The outer iron of our servo motor is a stack 12 mm high, and it is also the motor's outside wall. We need 170,000 sheets a year, 34 to a motor.

Measured from the axis: a star with twelve teeth, one every 30° from 0°, sits inside. Each tooth is 4.6 mm wide, with shoulders at 24.025 and a pointed tip, rounded to 0.3, that reaches 25.65. The sheet must hold the star tight when cold, but let it drop in when the yoke is heated to 180 °C. It closes the magnetic path between teeth at up to 333 Hz.

Neighbouring plates are 56.4 square. Four M3 screws pass at (24.5, 15.3) and its quarter turns; two 3.5 mm spring pins sit at ±(24.5, -15.3). Keys for the mounting screws need the corners beyond 18.3 from both centrelines.

Flux that alternates at 333 Hz calls for thin sheet, so this is 0.35 mm M270-35A from a progressive die.

The bore has twelve flats at 24.0 from the axis, each with a notch shaped like the tooth's tip. That is 0.025 mm a side smaller than the star. At 180 °C the yoke grows by 12e-6 x 160 x 25.7 = 0.05 mm a side, so the star drops in with about 0.02 to spare and is gripped on cooling.

Each tooth splits its flux two ways, so the ring has to carry half a tooth's width, 2.3 mm. Behind the notches nearest the outside 2.6 mm remains, and about 2.9 at the corner flutes.

The outline is the plates' 56.4 square with its corners fluted for the keys. Screws get 3.4 mm holes, pins 3.5 mm ones. The screw holes keep 1.3 mm to the flute's edge and 1.7 mm to the notches, together still more than the flux needs.

The part in CadQuery (millimetres):

```python
"""Yoke lamination."""

import math
import cadquery as cq

FLUTE_R = 4.5
TIE = (24.5, 15.3)
M3_CLEAR = 3.4
DOWEL_D = 3.5
STACK_SQUARE, STACK_FLUTE, STACK_LOBE_R = 56.4, 18.3, 1.2
SHEET = 0.35
TEETH = 12
TOOTH_W = 4.6
YOKE_IN = 24
TOOTH_TIP = 25.7
PUNCH_R = 0.3
PITCH = 360 / TEETH


def tan(angle):
    return math.tan(math.radians(angle))


def polar(r, angle):
    return (r * math.cos(math.radians(angle)), r * math.sin(math.radians(angle)))


def turned(point, angle):
    c, s = polar(1, angle)
    return (point[0] * c - point[1] * s, point[0] * s + point[1] * c)


TIES = [turned(TIE, 90 * k) for k in range(4)]
DOWELS = [turned((TIE[0], -TIE[1]), 180 * k) for k in range(2)]


def outline(points):
    """A sheet through (x, y) or (x, y, corner radius)."""
    sheet = cq.Workplane("XY").polyline([p[:2] for p in points]).close().extrude(SHEET)
    for radius in {p[2] for p in points if len(p) > 2}:
        corners = [cq.Vector(p[0], p[1], SHEET / 2) for p in points if p[2:] == (radius,)]
        sheet = (
            sheet.edges("|Z")
            .filter(lambda e: any((e.Center() - c).Length < 1e-3 for c in corners))
            .fillet(radius)
        )
    return sheet


def fluted_points(square, flute, lobe_r):
    """The body's square with a flute in each corner, for the key of the mounting screws."""
    quarter = [(square / 2, flute, lobe_r), (flute, flute, FLUTE_R), (flute, square / 2, lobe_r)]
    return [(*turned(p, 90 * k), p[2]) for k in range(4) for p in quarter]


STACK_POINTS = fluted_points(STACK_SQUARE, STACK_FLUTE, STACK_LOBE_R)


def yoke_bore_points():
    seat = [(YOKE_IN, -TOOTH_W / 2), (TOOTH_TIP, 0, PUNCH_R), (YOKE_IN, TOOTH_W / 2), (YOKE_IN, YOKE_IN * tan(PITCH / 2), PUNCH_R)]
    return [(*turned(p, PITCH * k), *p[2:]) for k in range(TEETH) for p in seat]


lamination = (
    outline(STACK_POINTS)
    .cut(outline(yoke_bore_points()))
    .faces(">Z")
    .workplane(origin=(0, 0, 0))
    .pushPoints(TIES)
    .hole(M3_CLEAR)
    .pushPoints(DOWELS)
    .hole(DOWEL_D)
)

result = lamination
```
